- Lower half of a five-stage dry Roots pump's housing, split on the shafts' plane. Lengths run back from its front face; the rear face is at 200 mm.
- Two ductile-iron rotors on 44 mm centres turn at 5,000 rpm, touching nothing. Lobes: 59.86 mm across, at 0.20–51.92, 62.17–93.92, 104.14–123.92, 134.12–147.92 and 158.11–167.92 mm, with 0.08 mm behind each. Necks: 23.6 mm. Fixed bearings: at 222 mm.
- Carbon rings, 32 × 5 mm, float on the necks at 57, 99, 129 and 153 mm. Lugs between the shafts, which reach 2 mm below the split, keep them from turning.
- Gas leaves each chamber below and enters the next from above, through passages that the upper half continues 35–44 mm from the axes.
- Upper half: 6.6 mm holes 76 mm to either side, at 21.5 mm and every 35 mm; 6.02 mm dowel holes as far out, at 40 mm on the left and 179 mm on the right.
- Side plates seal both ends. Below the shafts each has three 6.6 mm holes, 44 mm down in the middle and 38.1 mm down 44 mm to either side, and two 6.02 mm dowel holes, 22 mm down and 60.1 mm to either side.
- 3 Pa to an estimated 2.5 bar absolute; 80 K above assembly temperature, and the rotors 25 K more.
- Fan air runs under a hood 64.5 mm below the shafts. Its M4 screws sit 77 mm to either side, at 71 and 144 mm.
- Condensate drains at 163 mm.
- 300 a year.

The rotors are iron, so the housing is grey iron. Aluminium, 80 K up, would outgrow them, 105 K up, by (23 × 80 − 11.5 × 105)e-6 × 170 = 0.11 mm between the fixed bearings and the first partition, more than the rear gap of 0.08 mm.

It is sand-cast over cores, as the passages curl round the chambers where no cutter reaches. The walls inside and outside them are 5 mm.

The chambers are then milled to 60.08 mm, which leaves 0.11 mm at the lobes' tips. Partitions 10 mm thick part them, with grooves 34 × 5.1 mm in which the carbon rings can float. Six 5 mm ports let outlet gas refill the pockets of the last three stages before they open, which softens the pulse.

Ten M6 screws close the joint on two 2 mm cords. At 2.5 bar they hold at most 139 × 200 × 0.15 = 4,200 N, or 420 N each.

The middle ones of ten rows of fins end 63 mm below the shafts, 1.5 mm off the hood. A threaded boss under the last stage takes the drain plug.

The part in CadQuery (millimetres):

```python
"""Lower housing."""

from itertools import accumulate
from math import cos, radians, sin, sqrt, tan
import cadquery as cq

BOTH = (1, -1)
PITCH = {3: 0.5, 4: 0.7, 5: 0.8, 6: 1, 8: 1.25, 10: 1.5}
RING_DEPTH = 1.5
WIDTH = 180
OUTLET_X = -60
CENTRES = 44
BORE_D = 60.08
NECK_D = 24
AXIS_X = CENTRES / 2
STAGE_WIDTHS, PARTITION, END_WALL = (52, 32, 20, 14, 10), 10, 32
STAGES = [(end - PARTITION - w, end - PARTITION) for w, end in zip(STAGE_WIDTHS, accumulate(w + PARTITION for w in STAGE_WIDTHS))]
BLOCK_L = STAGES[-1][1] + END_WALL
PARTITIONS = [b + PARTITION / 2 for _, b in STAGES[:-1]]
NECK_GROOVE_D, NECK_GROOVE_W, LUG_SLOT, LUG_SLOT_DEPTH = 34, 5.1, (10, 6), 2.5
PASSAGE_RADII, PASSAGE_START, PASSAGE_KNEE, PASSAGE_CORNER_R, GAS_PORT_W, GAS_PORT_DEPTH = (35, 44), 22, 22, 2.5, 24, 39
GAS_PORTS = [(max(a, PASSAGE_START) + 0.5, b - 0.5) for a, b in STAGES]  # they stay off the partitions' running faces
RETURN_PORTS, RETURN_PORT_D, RETURN_PORT_ANGLE = [sum(stage) / 2 for stage in STAGES[2:]], 5, 50
SHELL_R, END_R, END_T, END_RAMP, SPLIT_X, SPLIT_T = 49, 54, 14, 25, 83, 12
FIN_PITCH, FIN_COUNT, FIN_H, FIN_T, BOSS_GAP = 13, 10, 14, 4, 6
DRAFT, CAST_R, EDGE_R = 1.5, 2, 1.5
SPLIT_BOLT_X = 76
SPLIT_BOLTS = [(s * SPLIT_BOLT_X, 21.5 + 35 * i) for s in BOTH for i in range(5)]
SPLIT_DOWELS, DOWEL_DEPTH = [(-SPLIT_BOLT_X, 40), (SPLIT_BOLT_X, 179)], 10
DOWEL_PRESS_D = 5.99
SEAL_R = 35
CORD_X = 69.5
CORD_BEND = 6
BOLT_R = 44
CORD_GROOVE = 2.5
GAS_PORT_R = 4.2
SPOT_DEPTH = 2
PLATE_BOLTS = [(0, -BOLT_R)] + [(s * (AXIS_X + BOLT_R * cos(radians(60))), -BOLT_R * sin(radians(60))) for s in BOTH]
PLATE_DOWELS = [(s * (AXIS_X + BOLT_R * cos(radians(30))), -BOLT_R * sin(radians(30))) for s in BOTH]
EXHAUST_BOSS = (OUTLET_X, 179)
BALLAST_BOSS = (0, sum(STAGES[-1]) / 2)
GALLERY_PLUG_Z, BALLAST_BOSS_D = 58, 22
LOWER_BOSSES = [(BALLAST_BOSS, BALLAST_BOSS_D, GALLERY_PLUG_Z + SPOT_DEPTH)]  # drains the exhaust gallery, under the last stage
PLUG_THREAD = (10, 1)
DRAIN_TAP, GALLERY_DRILLED = 10, GALLERY_PLUG_Z - PASSAGE_RADII[1] + 3  # depths behind the condensate plug
OIL_SPOT_DS = (16, 16, 25)
SHROUD_TABS_AT = (71, 144)
SHROUD_SCREWS = [(s * 77, y) for s in BOTH for y in SHROUD_TABS_AT]
SHAFTS = [(s * AXIS_X, 0) for s in BOTH]
END_FACES = [cq.Plane((0, 0, 0), (1, 0, 0), (0, -1, 0)), cq.Plane((0, BLOCK_L, 0), (-1, 0, 0), (0, 1, 0))]


def outline(*points):
    """A polygon; a third number rounds that corner."""
    sketch = cq.Sketch().polygon([p[:2] for p in (*points, points[0])])
    for u, v, r in (p for p in points if len(p) > 2):
        sketch = sketch.reset().vertices(cq.selectors.NearestToPointSelector((u, v, 0))).fillet(r)
    return sketch.reset()


def prism(sketch, x0, x1):
    """An outline in y and z, extruded from x0 to x1."""
    return cq.Workplane("YZ", origin=(x0, 0, 0)).placeSketch(sketch).extrude(x1 - x0)


def oval(r):
    """The body at radius r round both shafts."""
    return cq.Workplane("XZ").slot2D(CENTRES + 2 * r, 2 * r).extrude(-BLOCK_L)


def tap(d, pitch, depth, drilled=None):
    """The room of a blind thread below the origin, drilled three pitches deeper unless that depth is given."""
    core, drilled = (d - pitch) / 2, drilled or depth + 3 * pitch
    return (
        cq.Workplane("XZ")
        .polyline([(0, 0), (d / 2, 0), (d / 2, -depth), (core, -depth), (core, -drilled), (0, -drilled - core / tan(radians(59)))])
        .close()
        .revolve(360, (0, 0, 0), (0, 1, 0))
        .val()
    )


def sharp_edges(part, hollow=False):
    """The edges at which two faces meet at an angle; hollow: only the inside corners."""
    edges = []
    for edge in part.Edges():
        faces = edge.ancestors(part, "Face").Faces()
        if len(faces) != 2:
            continue
        middle = edge.positionAt(0.5)
        first, other = [face.normalAt(middle) for face in faces]
        # Beside an inside corner, a step out of one face leads into the material behind the other.
        if first.dot(other) < 0.95 and (not hollow or part.isInside(middle + (first - other) * 0.05)):
            edges.append(edge)
    return edges


def gas_passages():
    """The cored rooms round the chambers: each leads from under one stage to the top of the next."""
    inner, outer = PASSAGE_RADII
    spans = [(max(a, PASSAGE_START), b) for a, b in STAGES]
    (a0, b0), (a5, b5), out = spans[0], spans[-1], EXHAUST_BOSS[1]
    rooms = cq.Workplane()
    for (a, b), (c, d) in zip(spans, spans[1:]):
        room = outline((a, -SHELL_R), (b, -SHELL_R), (b, -PASSAGE_KNEE, 8), (d, PASSAGE_KNEE, 8), (d, SHELL_R), (c, SHELL_R),
                       (c, PASSAGE_KNEE, 8), (a, -PASSAGE_KNEE, 8))
        rooms = rooms.union(prism(room, -SPLIT_X, SPLIT_X))
    # The inlet gallery comes from the right; the exhaust gallery rises on the left, and ends at the last return port on the right.
    inlet = outline((a0, 26), (b0, 26), (b0, SHELL_R), (a0, SHELL_R))
    exhaust = outline((a5, -SHELL_R), (b5, -SHELL_R), (b5, -PASSAGE_KNEE - 4, 8), (out + 5, -6, 8), (out + 5, 7),
                      (out - 5, 7), (out - 5, 0, 8), (a5, -PASSAGE_KNEE + 3, 8))
    exhaust_end = outline((a5, -SHELL_R), (b5, -SHELL_R), (b5, 4 - PASSAGE_KNEE), (a5, 4 - PASSAGE_KNEE))
    rooms = (
        rooms.union(prism(inlet, -GAS_PORT_W / 2, SPLIT_X - GAS_PORT_W / 2))
        .union(prism(exhaust, GAS_PORT_W / 2, GAS_PORT_W / 2 - SPLIT_X))
        .union(prism(exhaust_end, 0, SPLIT_X))
        .intersect(oval(outer))
        .cut(oval(inner))
    )
    return [room.fillet(PASSAGE_CORNER_R, sharp_edges(room)) for room in rooms.solids().vals()]


def fin_spans(x):
    """The lengths of the fin at x; it stops short of the bosses, so that the air gets round them."""
    ends = [END_T / 2]
    for (across, y), d, _ in LOWER_BOSSES:
        reach = (d + FIN_T) / 2 + BOSS_GAP
        if abs(x - across) < reach:
            ends += [max(y - s * sqrt(reach ** 2 - (x - across) ** 2), ends[-1]) for s in BOTH]
    return [(a, b) for a, b in zip(ends[::2], [*ends[1::2], BLOCK_L - END_T / 2]) if b - a > FIN_H]


def housing_fins():
    fins = []
    for i in range(FIN_COUNT):
        x = (i - (FIN_COUNT - 1) / 2) * FIN_PITCH
        tip = sqrt(SHELL_R ** 2 - max(abs(x) - AXIS_X, 0) ** 2) + FIN_H
        for a, b in fin_spans(x):
            fin = (
                cq.Workplane(origin=(x, (a + b) / 2, 0))
                .slot2D(b - a, FIN_T + 2 * tip * tan(radians(DRAFT)), 90)
                .extrude(tip, taper=DRAFT)
                .faces(">Z").edges().fillet(EDGE_R)
            )
            fins.append(fin.val())
    return fins


def housing_boss(place, d, top):
    return cq.Solid.makeCone(d / 2 + top * tan(radians(DRAFT)), d / 2, top, cq.Vector(*place, 0), cq.Vector(0, 0, 1))


def housing_shell():
    """The outside of the half below the shafts, drawn upside down and turned over: shell with thick ends, split flange, fins and bosses."""
    ramp = END_T + (END_R - SHELL_R) / tan(radians(END_RAMP))
    front = [(0, 0), (0, END_R), (END_T, END_R, 6), (ramp, SHELL_R, 6)]
    profile = outline(*[(BLOCK_L - y, *rest) for y, *rest in front], *front[::-1])
    shell = prism(profile, -AXIS_X, AXIS_X)
    for s in BOTH:
        shell = shell.union(cq.Workplane("YZ", origin=(s * AXIS_X, 0, 0)).placeSketch(profile).revolve(90, (0, 0, 0), (s, 0, 0)))
    flange = (
        cq.Workplane(origin=(0, BLOCK_L / 2, 0))
        .placeSketch(cq.Sketch().rect(2 * SPLIT_X, BLOCK_L - END_T).vertices().fillet(2 * EDGE_R).reset())
        .extrude(SPLIT_T + SPOT_DEPTH, taper=DRAFT)
        .faces(">Z").edges().fillet(EDGE_R)
    )
    shell = shell.union(flange)
    shell = shell.newObject(sharp_edges(shell.val(), hollow=True)).fillet(CAST_R + 1)
    shell = shell.union(cq.Workplane().newObject([*housing_fins(), *(housing_boss(*boss) for boss in LOWER_BOSSES)]))
    shell = shell.newObject(sharp_edges(shell.val(), hollow=True)).fillet(CAST_R)
    return shell.rotate((0, 0, 0), (0, 1, 0), 180)


def housing_rooms():
    """A block with five chambers, the shafts' bores through the partitions with the neck rings' grooves, and a port for each chamber."""
    block = cq.Workplane(origin=(0, BLOCK_L / 2, 0)).box(WIDTH, BLOCK_L + 2 * END_T, WIDTH)
    for a, b in STAGES:
        block = block.copyWorkplane(cq.Workplane("XZ", origin=(0, a, 0))).pushPoints(SHAFTS).hole(BORE_D, b - a)
    for a, b in GAS_PORTS:
        port = cq.Workplane(origin=(0, (a + b) / 2, 0)).rect(GAS_PORT_W, b - a).extrude(-GAS_PORT_DEPTH)
        block = block.cut(port.edges("|Z").fillet(GAS_PORT_R))
    block = block.copyWorkplane(cq.Workplane("XZ")).pushPoints(SHAFTS).hole(NECK_D, BLOCK_L)
    for y in PARTITIONS:
        groove = cq.Workplane("XZ", origin=(0, y - NECK_GROOVE_W / 2, 0))
        block = block.copyWorkplane(groove).pushPoints(SHAFTS).hole(NECK_GROOVE_D, NECK_GROOVE_W)
    slots = cq.Workplane().pushPoints([(0, y) for y in PARTITIONS]).slot2D(sum(LUG_SLOT), LUG_SLOT[1]).extrude(-LUG_SLOT_DEPTH)
    return block.cut(slots)


def cord_corners(side):
    """The split seal runs outside the passages, and turns in at both ends to meet the end rings; a bead of fluorosilicone sealant fills the groove at these four joints."""
    end = side * (AXIS_X + SEAL_R)
    return [(end, 0), (end, 4), (side * CORD_X, 14), (side * CORD_X, BLOCK_L - 14), (end, BLOCK_L - 4), (end, BLOCK_L)]


def cord_path(side):
    return cq.Wire.makePolygon([cq.Vector(x, y, 0) for x, y in cord_corners(side)]).fillet(CORD_BEND)


def return_ports():
    """Each place lies in a chamber's wall and looks at its shaft."""
    return [cq.Plane(cq.Location((s * AXIS_X, y, 0), (0, 1, 0), s * (RETURN_PORT_ANGLE - 90)) * cq.Location((0, 0, -BORE_D / 2)))
            for s in BOTH for y in RETURN_PORTS]


housing = housing_rooms()

# Holes in the split flange
flange_depth = SPLIT_T + SPOT_DEPTH + 1
housing = (
    housing.copyWorkplane(cq.Workplane("XY"))
    .pushPoints(SHROUD_SCREWS).hole(4, flange_depth)
    .pushPoints(SPLIT_DOWELS).hole(DOWEL_PRESS_D, flange_depth)
    .pushPoints(SPLIT_BOLTS).hole(6, flange_depth)
)

# Threads and dowels for the end plates
plate_tap = tap(6, PITCH[6], 12)
for face in END_FACES:
    housing = (
        housing.copyWorkplane(cq.Workplane(face))
        .pushPoints(PLATE_BOLTS).cutEach(lambda place: plate_tap.moved(place), True)
        .pushPoints(PLATE_DOWELS).hole(DOWEL_PRESS_D, DOWEL_DEPTH)
    )

# Condensate plug
plug = (*BALLAST_BOSS, -GALLERY_PLUG_Z)
drain_tap = tap(*PLUG_THREAD, DRAIN_TAP, GALLERY_DRILLED)
housing = housing.copyWorkplane(cq.Workplane("XY", origin=plug)).pushPoints([(0, 0)]).hole(OIL_SPOT_DS[0], SPOT_DEPTH + 1)
housing = (
    housing.copyWorkplane(cq.Workplane(cq.Plane(plug, (1, 0, 0), (0, 0, -1))))
    .pushPoints([(0, 0)]).cutEach(lambda place: drain_tap.moved(place), True)
)

for port in return_ports():
    housing = (
        housing.copyWorkplane(cq.Workplane(port).workplane(offset=1))
        .pushPoints([(0, 0)]).hole(RETURN_PORT_D, PASSAGE_RADII[0] - BORE_D / 2 + 2)
    )

for s in BOTH:
    groove = cq.Workplane("XZ", origin=(s * (AXIS_X + SEAL_R), 0, 0)).rect(CORD_GROOVE, 2 * RING_DEPTH).sweep(cord_path(s))
    housing = housing.cut(groove)

# Trims the block to the cored passages and the outside.
housing = housing.cut(cq.Compound.makeCompound(gas_passages())).intersect(housing_shell())

result = housing
```
